- Closes one opening in the front of a welded steel cabinet, 645 mm wide and 580 mm high, framed by 50 mm square tubes whose corners have a 4 mm radius.
- Datum: the opening's lower left corner, seen from outside.
- Two 120 mm fans sit behind it at (116, 144) and (499, 178), with a 114 mm air passage and M4 threads on a 105 mm square. Their 126 mm guards sit in front. Each pair weighs 0.6 kg.
- A switch recess of 1.5 mm steel sheet butts against its back, centred at (506, 373). The recess's rim is 143.2 mm square inside, and its edge should not show.
- Ordinary workshop air; no other load than a hand leaning on it.
- Needed: 20 a year.

A flat sheet is enough, since the tubes hold all four edges. It is DC01, 1.5 mm thick like the recess, so both sides of that weld heat alike. It is stitched in from behind, where the welds don't show. It measures 644 x 579 mm, which leaves a gap of 0.5 mm at each edge: a sheet that filled the opening exactly, 645 x 580 mm, would have no room to get into a welded frame that is a little out of true. The stitches bridge that gap. Its outer face lies 4 mm behind the front of the tubes: just where their corner radius ends and a flat side begins.

The laser cuts every opening in one go, so the fans cost no drilling. Each has a 114 mm bore and four 4.5 mm holes on the 105 mm square; the guard's screws pass through them into the fan.

The recess's opening is 142.2 mm square. That is 0.5 mm less on each side than the rim, so the skin hides the rim's edge and gives the weld a corner to lie in. The sheet is powder coated with the cabinet.

CAD program (CadQuery, mm):

```python
"""Front skin. Seen from outside, x runs to the right from the cabinet's left side and y up from the workshop floor, so the opening's lower left corner is at (1005, 170); z points outward from the skin's back."""

import math
import cadquery as cq


def grid(dx, dy, x=0, y=0):
    return [(x + i * dx / 2, y + j * dy / 2) for i in (-1, 1) for j in (-1, 1)]


CLEAR = {2.5: 2.9, 3: 3.4, 4: 4.5, 5: 5.5, 6: 6.6, 8: 9}
WIDTH = 1700
FRAME_LOW = 120
FRAME_TOP = 800
TUBE = 50
SILL, LINTEL = FRAME_LOW + TUBE, FRAME_TOP - TUBE
FRONT_MULLION = 980
SKIN = 1.5
SKIN_GAP = 0.5  # at each edge, so that the sheet goes into the welded frame
FAN_HOLES = 105
FAN_BORE = 114
PANEL_FANS = [(1121, 314), (1504, 348)]
SWITCH_AT, SWITCH_RECESS = (1511, 543), dict(length=80, width=80, depth=40, t=SKIN, angle=50)


def skin(x0, x1):
    return (
        cq.Workplane("XY")
        .moveTo((x0 + x1) / 2, (SILL + LINTEL) / 2)
        .rect(x1 - x0 - 2 * SKIN_GAP, LINTEL - SILL - 2 * SKIN_GAP)
        .extrude(SKIN)
    )


def recess_opening(x, y, length, width, depth, t, angle):
    """The cutter for a folded tray's mouth; the tray's bends have a radius of t."""
    a = math.radians(angle)
    back = 2 * t * math.tan(a / 2)
    leg = (depth - 2 * t * (1 - math.cos(a)) - t * math.cos(a)) / math.sin(a)
    mouth = t * math.sin(a) + leg * math.cos(a)
    reach = mouth - 0.5
    return (
        cq.Workplane("XY")
        .moveTo(x, y)
        .rect(length + 2 * (reach - back), width + 2 * (reach - back))
        .extrude(SKIN)
        .edges("|Z")
        .fillet(1)
    )


panel = skin(FRONT_MULLION + TUBE / 2, WIDTH - TUBE)
panel = panel.cut(recess_opening(*SWITCH_AT, **SWITCH_RECESS))

fan_screws = [point for fan in PANEL_FANS for point in grid(FAN_HOLES, FAN_HOLES, *fan)]
fan_openings = (
    cq.Workplane("XY")
    .pushPoints(PANEL_FANS)
    .circle(FAN_BORE / 2)
    .pushPoints(fan_screws)
    .circle(CLEAR[4] / 2)
    .extrude(SKIN)
)

result = panel.cut(fan_openings)
```
